Behind this cover, in the rear column of a battery floor scrubber, are the control electronics. It also carries the charging socket, so 230 V is present on it.

Positions in mm from the middle, x to the right as seen from behind the machine, y up:

- Column opening 166 × 334. M4 threads around it at x ±91, y −174, 90.5 and 174.
- IEC C14 inlet at (62, −42), body 20 × 27, two M3 screws 20 above and below.
- Two M10 push-to-reset breakers at (12, −62) and (34, −62).
- Cord holder at (0, −135), held from behind by two 4.2 mm screws 96 apart.
- Nothing within reach may become live if a mains wire comes loose.

It must resist the pull of a plug and daily splashes. Yearly quantity: 1,500.

A metal cover can be earthed, and one flat sheet holds every fitting. DC01 steel 1.5 mm thick is enough, with six screws round the edge. Laser cutting suits a plate with this many different holes and needs no tool of its own.

The plate is 196 × 364 mm, which overlaps the opening by 15 mm all round and leaves 7 to 8 mm outside the screw centres. Its corners have an 8 mm radius.

A 4 mm hole at (62, 10), just above the inlet, takes the earth stud and keeps that wire short. The stud's seat is masked during powder coating so that it touches bare steel. The inlet's cut-out is 20 × 28 mm and the breakers' holes are 10.3 mm. The outer edge is broken before coating, because hands meet it. Behind the cord holder's middle the plate stays closed. The holder hangs on its two screws alone, and water that creeps behind it could pass through a hole there to the electrics.

The part in build123d (millimetres):

```python
"""Rear plate."""

import math
from build123d import *

HATCH_W = 196
HATCH_L = 364
HATCH_T = 1.5
HATCH_SCREWS = [(x * (HATCH_W / 2 - 7), y * (HATCH_L / 2 - 8)) for x in (-1, 1) for y in (-1, 0.52, 1)]
INLET_AT, INLET_SCREW, BREAKERS_AT, CORD_AT = (62, -42), 20, [(12, -62), (34, -62)], (0, -135)  # on the rear plate
EARTH_AT = (62, 10)  # the rear plate's own earth stud
CORD_SCREWS = [(-48, 0), (48, 0)]


def cos(a):
    return math.cos(math.radians(a))


def tan(a):
    return math.tan(math.radians(a))


def outline(points, grow=0.0):
    """A face from corners (u, v) or (u, v, radius), grown all round."""
    spots = [Vector(*p[:2]) for p in points]
    way = math.copysign(1, sum(a.cross(b).Z for a, b in zip(spots, spots[1:] + spots[:1])))
    corners = []
    for k, p in enumerate(spots):
        a, b = (p - spots[k - 1]).normalized(), (spots[(k + 1) % len(spots)] - p).normalized()
        p += Vector(a.Y + b.Y, -a.X - b.X) * (way * grow / (1 + a.dot(b)))
        r = points[k][2] + grow * math.copysign(1, way * a.cross(b).Z) if len(points[k]) > 2 and points[k][2] else 0
        half = a.get_angle(b) / 2
        corners.append((p - a * r * tan(half), p + (b - a).normalized() * r * (1 / cos(half) - 1), p + b * r * tan(half)) if r > 0.01 else (p,))
    edges = []
    for c, d in zip(corners, corners[1:] + corners[:1]):
        edges += [Edge.make_three_point_arc(*c)] * (len(c) > 1) if len(c) > 1 else []
        edges += [Edge.make_line(c[-1], d[0])] if (c[-1] - d[0]).length > 1e-4 else []
    return Face(Wire(edges))


def box_corners(u0, u1, v0, v1, r=0):
    return [(u0, v0, r), (u1, v0, r), (u1, v1, r), (u0, v1, r)]


def prism(axis, face, a, b, mode=Mode.ADD, taper=0):
    """Extrudes a face, or its corners, from a to b along X (drawn in y, z), Y (x, z) or Z (x, y)."""
    face = outline(face) if isinstance(face, list) else face
    plane, way = {"X": (Plane.YZ.offset(a), (1, 0, 0)), "Y": (Plane.XZ.offset(-a), (0, 1, 0)), "Z": (Plane.XY.offset(a), (0, 0, 1))}[axis]
    return extrude(face.moved(plane.location), abs(b - a), dir=Vector(way) * math.copysign(1, b - a), taper=taper, mode=mode)


def rod(axis, spots, d, a, b, mode=Mode.ADD):
    """Cylinders from a to b along an axis, at spots given as for prism."""
    turn, place = {"X": ((0, 90, 0), lambda u, v: ((a + b) / 2, u, v)), "Y": ((90, 0, 0), lambda u, v: (u, (a + b) / 2, v)), "Z": ((0, 0, 0), lambda u, v: (u, v, (a + b) / 2))}[axis]
    with Locations(*[place(*s) for s in spots]):
        Cylinder(d / 2, abs(b - a), rotation=turn, mode=mode)


def holes(axis, spots, d, a, b):
    rod(axis, spots, d, a, b, Mode.SUBTRACT)


SIDES = (1, -1)

with BuildPart() as plate:
    prism("Z", box_corners(-HATCH_W / 2, HATCH_W / 2, -HATCH_L / 2, HATCH_L / 2, 8), 0, HATCH_T)
    for points, d in ((HATCH_SCREWS, 4.5), (BREAKERS_AT, 10.3), ([(CORD_AT[0] + x, CORD_AT[1] + y) for x, y in CORD_SCREWS], 4.5), ([(INLET_AT[0], INLET_AT[1] + side * INLET_SCREW) for side in SIDES], 3.4), ([EARTH_AT], 4)):
        holes("Z", points, d, -1, HATCH_T + 1)
    prism("Z", box_corners(INLET_AT[0] - 10, INLET_AT[0] + 10, INLET_AT[1] - 14, INLET_AT[1] + 14, 2), -1, HATCH_T + 1, Mode.SUBTRACT)

result = plate.part
```
